When a prosthetic thumb opens, its lead screw pushes back toward the motor with up to 270 N, and this part has to take that push while the screw turns. It sits in an 8 mm housing bore, in the 3.85 mm between the motor's nose (a flat ring, 4.6 mm inside and 9 mm outside) and the screw's 5 mm collar, round a 3.97 mm journal. A rubber O-ring, 6.5 mm inside with a 1 mm cord, lies on the nose, where the bore is 8.5 mm wide for the first 1.6 mm, and must cushion the push for 0.25 mm before anything hard meets; the room is greased, and 1,000 are needed a year.

The screw turns at only some 570 rpm and pushes this way only when the thumb opens. A plain bush is enough. Phosphor bronze runs well on a hardened collar, and the whole shape can be turned in one clamping.

The collar bears on a ring between 4.05 and 5 mm diameter, 6.8 mm² in all, so 270 N gives 40 MPa. That is acceptable for slow, greased running.

The bush is 3.6 mm long, 0.25 mm less than the room. Its 7.95 mm body rests on the O-ring. A 5.7 mm spigot, 0.6 mm long, reaches through the ring toward the nose. In light use the rubber carries the push. A harder one closes the 0.25 mm and lands the spigot on metal, so the O-ring is squeezed no further.

The part in CadQuery (millimetres):

```python
"""Collar bush."""

import cadquery as cq

LOW_BEARING, BUFFER, BUFFER_GAP, BUFFER_GIVE = (4, 8, 3), (6.5, 1), 0.85, 0.25  # the bush's nominal bore, outside and body length; the O-ring's inside and cord; its height as fitted; its give


def turned(*profile):
    """A solid of revolution from its half section (r, z)."""
    return cq.Workplane("XZ").polyline(profile).close().revolve(360, (0, 0, 0), (0, 1, 0))


def collar_bush_profile():
    """Takes the thumb's opening thrust from the screw's collar; under a knock its spigot lands on the motor's nose."""
    bore, outside, width = LOW_BEARING
    r, rim, spigot, step = bore / 2 + 0.025, outside / 2 - 0.025, BUFFER[0] / 2 - 0.4, BUFFER_GAP - BUFFER_GIVE
    return [(r, 0), (spigot, 0), (spigot, step), (rim, step), (rim, step + width), (r, step + width)]


bush = turned(*collar_bush_profile())

result = bush
```
